Please design the support under each foot of a worm gearbox. There are four per machine, 800 a year. They sit in a welded seat of steel tube, 55 mm deep with 3 mm walls, which has a 20 mm hole through the top and bottom wall at each place. The gearbox's feet have 13 mm holes at 140 x 100 mm. An M12 stud passes through each and reaches 20 mm into the support.

The four supporting faces must lie in one plane and the studs must meet the feet, although welding pulls the seat out of true. The gearbox must touch nothing else on the seat.

A 2,160 N reel overhangs the gearbox, and the line pulls with 1,900 N at peak. They press the worst foot down with 2,160 x 328 / 100 / 2 + 1,900 x 285 / 140 / 2 = 5.5 kN. The foot diagonally opposite pulls up with 4.4 kN.

Four true faces and threads are wanted on a seat that welding has distorted. So each support is a headed bush, turned from S235 bar and welded in solid. Only then are all four heads faced, drilled and tapped in one set-up.

The 19.8 mm shank drops into the 20 mm holes and runs the tube's full 55 mm, so that it can be welded at both walls and they share the 5.5 kN.

The head is 28 mm across and overlaps the hole by 4 mm all round. It stands 2 mm above the tube, so the gearbox rests on four small machined faces and clears the rest of the seat.

The M12 thread is 28 mm deep, 8 mm more than the stud needs, and the drilling goes on to 34 mm to give the tap room. Round the thread, 3.9 mm of steel remains.

CAD program (CadQuery, mm):

```python
"""Seat bush."""

import cadquery as cq

TAP_DRILLS = {4: 3.3, 6: 5, 10: 8.5, 12: 10.2}
TUBE = 55
BUSH_D = 19.8
BUSH_THREAD = 28
BUSH_DRILL_L = 34
BUSH_HEAD_D, BUSH_HEAD = 28, 2  # the gearbox stands on the four heads, which are faced and tapped together after welding
STUD_D = 12

bush = (
    cq.Workplane("XY")
    .circle(BUSH_D / 2)
    .extrude(-(BUSH_HEAD + TUBE))
    .union(cq.Workplane("XY").circle(BUSH_HEAD_D / 2).extrude(-BUSH_HEAD))
    .faces(">Z")
    .workplane()
    .hole(TAP_DRILLS[STUD_D], BUSH_DRILL_L)
    .faces(">Z")
    .workplane()
    .hole(STUD_D, BUSH_THREAD)  # M12
)

result = bush
```
